We need the main piece of a bench console: floor, front and rear. Datum: middle of the floor's underside, x right, y rear, z up. Separate side walls, 1.21 mm thick, close the ends with outer faces at x = ±125.

- A flat lid, 247 x 256, lies at z = 102 on M4 screws at (±107.5, ±122).
- Feet take M4 at (±109, ±113.5).
- A power supply stands on the floor on two M3 screws from below, at (61, 36) and (61, 91).
- A circuit board has M3 fixings at x = -68 and -8, y = ±22.
- A post, 25.4 wide and 12.7 deep, stands at x = 0 with its front face at y = 120 and its foot at z = 20. It arrives welded to an arm and must go in from behind.

A steel channel, welded to floor and rear, holds the post against 14.4 N·m. Dry classrooms, 100 a year.

The tub has to carry a lid and a post without a frame inside. I fold it from one laser-cut blank of DC01, 1.21 mm thick: floor, front and rear in one, 259 mm deep, with 1.2 mm inside bends. No tool is needed for 100 a year.

Both upper edges turn inward as 15 mm rims. They stiffen the walls and take the lid's nuts. Their ends are mitred and stop 0.2 mm short, for the corner welds with the side walls' rims.

The rear has a slot 26.4 mm wide, 0.5 mm clear of the post on each side. It starts at z = 19.5 and runs out through the rim, so the welded stand slides in from behind while the wall below stays whole. The wall then needs a bridge at the top.

Floor and rim holes are 5.4 mm for M4 clinch nuts, 4.2 mm for the board's clinched standoffs and 3.7 mm for the supply's screws.

The model, in FreeCAD:

```python
"""Tub. Floor, front and rear in one; the side walls are welded on."""

import math
import FreeCAD as App
import Part
from FreeCAD import Vector

SHEET = 1.21
BEND_R = 1.2
TUB_W, TUB_D, TUB_H = 250, 259, 102
RIM = 15  # return flange that carries the lid
CORNER_GAP = 0.2  # between the rims, filled by the corner welds
LID_SCREW_IN = 7.5
LID_SCREW_X = 107.5
FOOT_H = 10
FOOT_IN = 16
CLINCH = {3: (4.2, 6.3, 1.5), 4: (5.4, 7.9, 2), 5: (6.4, 8.7, 2)}  # self-clinching nuts: hole, body, height
SUPPLY_XY = (61, 63.5)
SUPPLY_PITCH = 55
SUPPLY_HOLE = 3.7
POWER_XY = (-38, 0)
FEET = [(sx * (TUB_W / 2 - FOOT_IN), sy * (TUB_D / 2 - FOOT_IN)) for sx in (-1, 1) for sy in (-1, 1)]
CORNER_SCREWS = [(sx * LID_SCREW_X, sy * (TUB_D / 2 - LID_SCREW_IN)) for sx in (-1, 1) for sy in (-1, 1)]
SUPPLY_SCREWS = [(SUPPLY_XY[0], SUPPLY_XY[1] + s * SUPPLY_PITCH / 2) for s in (-1, 1)]
TUBE_W = 25.4
POST_PLAY = 0.5
POST_FOOT = 30
POWER_HOLES = [(POWER_XY[0] + sx * 30, POWER_XY[1] + sy * 22) for sx in (-1, 1) for sy in (-1, 1)]
SHOULDER = BEND_R + SHEET  # outside radius of the bends


def rim(span):
    """A wall's mitred return flange with its bend: the wall's outer face on y = 0, the inside toward +y."""
    half = span / 2 - SHOULDER - CORNER_GAP

    def on_bend(radius, angle):
        a = math.radians(angle)
        return Vector(-half, SHOULDER - radius * math.cos(a), TUB_H - SHOULDER + radius * math.sin(a))

    outer = [on_bend(SHOULDER, a) for a in (0, 45, 90)]
    inner = [on_bend(BEND_R, a) for a in (90, 45, 0)]
    profile = Part.Wire([
        Part.Arc(*outer).toShape(),
        Part.LineSegment(outer[2], inner[0]).toShape(),
        Part.Arc(*inner).toShape(),
        Part.LineSegment(inner[2], outer[0]).toShape(),
    ])
    bend = Part.Face(profile).extrude(Vector(2 * half, 0, 0))

    corners = [(-half, SHOULDER), (half, SHOULDER), (half - RIM + SHOULDER, RIM), (RIM - SHOULDER - half, RIM)]
    points = [Vector(x, y, TUB_H - SHEET) for x, y in corners]
    lip = Part.Face(Part.makePolygon(points + points[:1])).extrude(Vector(0, 0, SHEET))
    return bend.fuse(lip).removeSplitter()


def tub_block(inset=0):
    """Up to where the rims' bends begin."""
    length = TUB_W - 2 * SHEET
    block = Part.makeBox(length, TUB_D - 2 * inset, TUB_H - SHOULDER - inset,
                         Vector(-length / 2, inset - TUB_D / 2, inset))
    bends = [e for e in block.Edges
             if abs(e.CenterOfMass.x) < 0.01 and abs(e.CenterOfMass.z - inset) < 0.01]
    return block.makeFillet(SHOULDER - inset, bends)


def holes(places, diameter, z=0):
    return [Part.makeCylinder(diameter / 2, SHEET, Vector(x, y, z)) for x, y in places]


flange = rim(TUB_W)
front = flange.translated(Vector(0, -TUB_D / 2, 0))
rear = flange.rotated(Vector(0, 0, 0), Vector(0, 0, 1), 180).translated(Vector(0, TUB_D / 2, 0))
tub = tub_block().cut(tub_block(SHEET))
tub = tub.multiFuse([front, rear]).removeSplitter()

cutters = holes(FEET, CLINCH[4][0])
cutters += holes(SUPPLY_SCREWS, SUPPLY_HOLE)
cutters += holes(POWER_HOLES, CLINCH[3][0])
cutters += holes(CORNER_SCREWS, CLINCH[4][0], TUB_H - SHEET)

slot_w = TUBE_W + 2 * POST_PLAY
cutters.append(Part.makeBox(slot_w, 3 * RIM, TUB_H,  # the post lies in this slot
                            Vector(-slot_w / 2, TUB_D / 2 - 1.5 * RIM, POST_FOOT - POST_PLAY - FOOT_H)))

result = tub.cut(cutters)
Part.show(result)
```
